- Closes one short side of the open-bottomed base of a wooden tabletop Ferris wheel kit. Above the deck it should look like a fairground fence.
- Datum: the table, on the wall's centre line.
- Deck: one tab, 10 mm wide, 2.5 mm thick and 2.5 mm long, centred 20.25 mm up. The deck's top is at 21.5 mm.
- Side walls: inner faces 34 mm either side of centre, 2.5 mm thick. Each has a notch at its end, 10 mm high and 2.5 mm wide, centred 9.5 mm up, with ribs that pinch what enters it.
- The side walls carry 5 mm round-topped pickets at 12.6 mm pitch, 33 mm high, over a rail 29.5 mm high. The row should carry on round the corner.
- Pushed on by a child's hand, about 30 N, without tools or glue.
- Indoors; 10,000 a year.

The wall has to fill 2.5 mm notches, so it is 2.5 mm plywood, laser-cut. That also gives the fence its outline without a tool.

It is 68 mm long between the side walls, with a 10 × 2.5 mm tab at each end for their notches. The tabs' corners are chamfered 0.4 mm to find their way in.

The deck's tab enters a slot whose two end ribs, 0.12 mm high, leave it 0.26 mm tight. The ribs crush, so the laser's scatter changes the push only a little.

Six pickets over 68 mm come out at 12.6 mm pitch, which carries on the side walls' row. Openings 7.6 × 3 mm under the rail make it read as a fence. They start 2 mm above the deck's slot, and that strip is the wall's weakest place.

CAD program (CadQuery, mm):

```python
"""End wall."""

import cadquery as cq

SHEET = 2.5  # basswood craft plywood; set to each batch's measured thickness
GRIP = 0.02
SLOT = SHEET - GRIP
RIB_H, RIB_W = 0.12, 0.6
TAB = 10
LEAD_IN = 0.4  # chamfer on the corners of tabs
DECK_W = 68
DECK_TOP = 21.5
PICKET_W, PICKET_TOP, RAIL_TOP = 5, 33, 29.5
SHORT_PICKETS = 6
FENCE_GAP_H, FENCE_GAP_Z = 3, 25
FINGER_Z = 9.5


def tab(width, length=SHEET):
    """Corners of a tab that stands up from the origin, with its lead-in."""
    side, tip, neck = width / 2, width / 2 - LEAD_IN, length - LEAD_IN
    return (-side, 0), (side, 0), (side, neck), (tip, length), (-tip, length), (-side, neck)


def mortise(width, thickness=SLOT):
    """Corners of the slot for a tab of that width, along y, with a crush rib at each end."""
    side, end = thickness / 2, (width - GRIP) / 2
    half = [(-side, -end), (-RIB_W / 2, -end), (0, RIB_H - end), (RIB_W / 2, -end), (side, -end)]
    return *half, *[(-x, -y) for x, y in half]


def fence(length, pickets):
    """A wall standing on y = 0: round pickets over a rail, with a gap under the rail between each two."""
    pitch = (length - PICKET_W) / (pickets - 1)
    rounds = (
        cq.Workplane(origin=(0, PICKET_TOP - PICKET_W, 0))
        .rarray(pitch, 1, pickets, 1)
        .slot2D(2 * PICKET_W, PICKET_W, 90)
        .extrude(SHEET)
    )
    gaps = (
        cq.Workplane(origin=(0, FENCE_GAP_Z, 0))
        .rarray(pitch, 1, pickets - 1, 1)
        .rect(pitch - PICKET_W, FENCE_GAP_H)
        .extrude(SHEET)
    )
    return (
        cq.Workplane()
        .box(length, RAIL_TOP, SHEET, centered=(True, False, False))
        .union(rounds)
        .cut(gaps)
    )


finger = (
    cq.Workplane()
    .polyline(tab(TAB))
    .close()
    .extrude(SHEET)
    .rotate((0, 0, 0), (0, 0, 1), -90)
    .translate((DECK_W / 2, FINGER_Z, 0))
)
deck_slot = (
    cq.Workplane()
    .polyline(mortise(TAB))
    .close()
    .extrude(SHEET)
    .rotate((0, 0, 0), (0, 0, 1), 90)
    .translate((0, DECK_TOP - SHEET / 2, 0))
)

result = (
    fence(DECK_W, SHORT_PICKETS)
    .union(finger)
    .union(finger.mirror("YZ"))
    .cut(deck_slot)
)
```
